The left side cover of a countertop food machine hides a gear train and carries half of a rice hopper. Places are x outward from the machine's middle, y from its front and z above the counter, in mm.

- Side plate: outer face at x 132, edges at y 4.5 and 570, top at z 458.5. Its front edge rises at y 4.5 to z 121, slopes to y 38 at z 145.5, runs level back to y 227, rises to z 318.5, comes forward to y 203 and rises to the top. The cover closes round these edges.
- Gears reach x 175.
- Hopper: stands on the cover at z 463, front at y 198, side at x 182, corners of radius 22. It stands on the edge of its 2.5 mm walls and is hollow inside them, so there is room for screw heads on the cover's top. Load 35 N of rice plus the hopper.
- Front guard: needs the space ahead of y 222 free from z 150 to 314.
- M4 threads: two facing up at z 459.6, (x 144, y 260 and 516); two in the underside of the base at z 20, (x 163, y 90 and 490).
- A straight driver must reach every screw.
- Wet cleaning; 24 V wiring inside, so it must not feed a flame.
- 1,000 a year.

The cover has to be washable and flame-retardant, with rounded corners and a stepped front. At 1,000 a year a mould in ABS V0 suits that.

It is a tray with 3 mm walls, 53 mm deep, open toward the side plate and below. The walls round its edge lean 1° so that it leaves the tool sideways. The inner wall face stands at x 179, which clears the gears by 4 mm. The rim reaches in to x 129, past the plate's edge, so no gap shows.

The closed top lies on the two upper threads' seats, so the hopper's weight goes into steel close to the screws. Below, two lugs about 2.5 mm thick reach under the base and take the lower screws from underneath.

The four 4.5 mm holes run across the tool's draw. They are drilled in a jig, which saves slides in the mould.

The part in build123d (millimetres):

```python
"""Left shell. It lies at negative x, so outward is -x here; y and z are the brief's."""

import functools
import math
from build123d import *

HALF_WIDTH = 182
DEPTH = 575
BAY = 129  # half the width between the cheeks
CORNER = 22
SKIRT_Z = 17
NOSE_Z = 124
TABLE_Z = 150
FASCIA_Z = 314
HOPPER_Z = 463
NOSE_Y = 35
PILLAR_Y = 198
SETBACK_Y = 222.5
ABS_WALL = 3
DRAFT = 1
LEAN = math.tan(math.radians(DRAFT))
SCOOP_X, SCOOP_Y, LEDGE_Z, SCOOP_BLEND = 141, 73, 106, 2.5
BUTTON_AT = (160, 40)
SHELL_TABS, SHELL_LUGS = [(144, y) for y in (260, 516)], [(163, y) for y in (90, 490)]  # (x, y) of a shell's screws from above and from below
LEDGE = Location((*BUTTON_AT, LEDGE_Z), (0, DRAFT, 0))  # a button's seat, which only the right shell has; not used here
SKIRT = Plane((HALF_WIDTH, 0, SKIRT_Z), z_dir=(LEAN, 0, 1))  # the lower edge falls 1 degree toward the outside, so that the core leaves it freely
CUT = Mode.SUBTRACT
FOOT_H = 20
UP = (0, 0, 1)
DOWN = (0, 0, -1)


def facing(point, way, across=None):
    """The place whose z points along way and whose x points along across."""
    return Plane(point, x_dir=across, z_dir=way).location


def outline(*corners):
    """A face through corners (u, v), or (u, v, radius) where the corner is rounded."""
    points, ends, edges = [Vector(c[0], c[1]) for c in corners], [], []
    for k, corner in enumerate(corners):
        p, radius = points[k], corner[2] if len(corner) > 2 else 0
        back, on = (points[k - 1] - p).normalized(), (points[(k + 1) % len(points)] - p).normalized()
        half = math.radians(back.get_angle(on)) / 2
        ends.append((p + back * (radius / math.tan(half)), p + on * (radius / math.tan(half))))
        if radius:
            edges.append(Edge.make_three_point_arc(ends[k][0], p + (back + on).normalized() * (radius / math.sin(half) - radius), ends[k][1]))
        edges.append(k)
    lines = {k: (ends[k][1], ends[(k + 1) % len(ends)][0]) for k in range(len(ends))}
    return Face(Wire([Edge.make_line(*lines[e]) if isinstance(e, int) else e for e in edges if not isinstance(e, int) or (lines[e][0] - lines[e][1]).length > 1e-6]))


def panel(u0, u1, v0, v1, radius=0):
    return outline((u0, v0, radius), (u1, v0, radius), (u1, v1, radius), (u0, v1, radius))


def at_x(face, x):
    return Plane.YZ.offset(x) * face


def at_z(face, z):
    return Plane.XY.offset(z) * face


def several(faces):
    return faces if isinstance(faces, list) else [faces]


def extrude_z(faces, z0, z1, mode=Mode.ADD):
    extrude([at_z(f, z0) for f in several(faces)], z1 - z0, dir=(0, 0, 1), mode=mode)


def drafted(*sections):
    """The solid with straight sides through like sections."""
    return Solid.make_loft([s.outer_wire() for s in sections], ruled=True)


def shell_side(inset, bottom):
    """A shell from the side: cheek, set-back for the guard, pillar."""
    i, j = inset, 0.4 * inset
    return outline((i, bottom), (DEPTH - i, bottom), (DEPTH - i, HOPPER_Z - i), (PILLAR_Y + i, HOPPER_Z - i), (PILLAR_Y + i, FASCIA_Z + i),
                   (SETBACK_Y + i, FASCIA_Z + i), (SETBACK_Y + i, TABLE_Z - i), (NOSE_Y + j, TABLE_Z - i, 16 - i), (i, NOSE_Z - j))


@functools.cache
def shell_body(inset, scoop):
    x, bottom = HALF_WIDTH - inset, SKIRT_Z - 2 - 3 * inset
    lean = (x - BAY) * LEAN
    with BuildPart() as body:
        extrude(at_x(shell_side(inset, bottom), BAY), x - BAY, taper=DRAFT)
        fillet([e for e in body.edges() if e.center().X > x - 0.1 and abs((e % 0).Z) > 0.99 and abs(e.center().Y - SETBACK_Y) > 10], CORNER - inset)
        fillet([e for e in body.edges() if e.center().X > BAY + 1 and e.center().Y < PILLAR_Y - 20 and NOSE_Z - 5 < e.center().Z and (e.center().X > x - 12 or e.center().Y < 8)], 6 - inset)
        if scoop:
            back, ledge = SCOOP_Y + inset, LEDGE_Z - inset
            with BuildPart(mode=CUT) as hollow:
                extrude_z(outline((SCOOP_X - inset, -5), (x + 5, -5), (x + 5, back + lean), (SCOOP_X - inset, back, 10 + inset)), ledge - 5, TABLE_Z + 5)
                split(bisect_by=Plane(LEDGE).offset(-inset))
            if not inset:
                walls = body.faces(Select.LAST).filter_by(lambda f: hollow.part.distance_to(f.center()) < 0.01)
                fillet([e for e in walls.edges() if sum(e in f.edges() for f in walls) == 1], SCOOP_BLEND)
    return body.part


def shell(scoop):
    with BuildPart() as half:
        add(shell_body(0, scoop))
        add(shell_body(ABS_WALL, scoop), mode=CUT)
        for x, y in SHELL_LUGS:  # they reach under the base
            add(drafted(at_x(panel(y - 11, y + 11, SKIRT_Z - 1, FOOT_H - 0.22), x - 8), at_x(panel(y - 12, y + 12, SKIRT_Z - 1, FOOT_H + 0.03), HALF_WIDTH - 2)))
        split(bisect_by=SKIRT)
    return half.part


def shell_screws(side):
    """Two under the hopper and two under the base, where a straight driver reaches them."""
    return [*[facing((side * x, y, HOPPER_Z - (x - 2 - BAY) * LEAN), UP) for x, y in SHELL_TABS], *[facing((side * x, y, SKIRT_Z + (HALF_WIDTH - x - 2) * LEAN), DOWN) for x, y in SHELL_LUGS]]


def left_shell_moulding():
    return shell(False).mirror(Plane.YZ)


with BuildPart() as left:
    add(left_shell_moulding())
    with Locations(*shell_screws(-1)):
        Cylinder(4.5 / 2, 8, mode=CUT)

result = left.part
```
